The touch screen of a hotel robot needs a frame that covers its edges and back. It sits on a sloping seat on the robot's top cap, tilted 27 degrees from level. All sizes are from the screen's centre on that seat.

The screen's glass is 246 × 150 mm and 3 mm thick, with its face 12 mm above the seat. Behind it is a body 240 × 144 mm, whose back lies 2.5 mm above the seat. An electronics box 100 × 48 mm, centred 25 mm up the slope, goes 22 mm down through the cap. Four M4 threads in the screen's back, at ±90 across and ±35 along the slope, take screws from inside the cap.

Stay within 265 × 170 mm. Fingers press the glass all day, and trolleys and trays strike its edges. Yearly need: 1,000.

This frame takes the knocks that would otherwise reach the glass edge, so it is PC-ABS. It is moulded as a shallow tray with 2.5 mm walls.

Outside it is 252 × 156 mm at the rim and 12 mm deep, so the rim is flush with the glass and protects its edge. Inside, about 0.5 mm remains round the glass. The walls have 1 degree of draft, and the edge on the seat has a 3.5 mm radius.

The 2.5 mm floor fills the space between seat and screen. Screws from inside the cap pass through four 4.5 mm holes and clamp cap, housing and screen together. The housing needs no bosses, and nothing shows at the front.

An opening of 106 × 56 mm lets the electronics box through with at least 3 mm to spare. The lower edge also has a flat inset, 48 mm long and 0.5 mm deep.

The model, in CadQuery:

```python
"""Screen housing."""

from math import radians, tan
import cadquery as cq

THIN_WALL = 2.5
DRAFT = 1
CLEAR = {3: 3.4, 4: 4.5, 5: 5.5, 6: 6.6, 8: 9}  # ISO 273 medium
SCREEN_W = 252
SCREEN_H = 156
SCREEN_T = 12
SCREEN_HOLES = [(x, y) for x in (-90, 90) for y in (-35, 35)]
INSET_X, INSET_L, INSET_H, INSET_DEPTH = -91, 48, 9, 0.5


def lean(height, angle=DRAFT):
    return height * tan(radians(angle))


def panel(width, height, r):
    """A centred rectangle with corners of radius r."""
    return cq.Sketch().rect(width, height).vertices().fillet(r)


def housing_form(inset):
    height = SCREEN_T - inset
    g = lean(height)
    width, depth = SCREEN_W - 2 * inset, SCREEN_H - 2 * inset
    return (
        cq.Workplane("XY", origin=(0, 0, inset))
        .placeSketch(
            panel(width - 2 * g, depth - 2 * g, 6 - inset),
            panel(width, depth, 6 - inset + g).moved(cq.Location((0, 0, height))),
        )
        .loft(ruled=True)
        .faces("<Z")
        .edges()
        .fillet(3.5 - inset)
    )


inset_w = SCREEN_H / 2 + INSET_DEPTH
label_inset = (
    cq.Workplane("XY", origin=(INSET_X, inset_w / 2 - SCREEN_H, INSET_H))
    .rect(INSET_L, inset_w)
    .workplane(offset=-SCREEN_T)
    .rect(INSET_L + 2 * lean(SCREEN_T), inset_w + 2 * lean(SCREEN_T))
    .loft(ruled=True)
)

window = cq.Workplane("XY", origin=(0, 25, 0)).rect(106, 56).extrude(8, both=True).edges("|Z").fillet(4)
holes = cq.Workplane("XY").pushPoints(SCREEN_HOLES).circle(CLEAR[4] / 2).extrude(8, both=True)

housing = (
    housing_form(0)
    .cut(housing_form(THIN_WALL))
    .cut(label_inset)
    .cut(window)
    .cut(holes)
)

result = housing
```
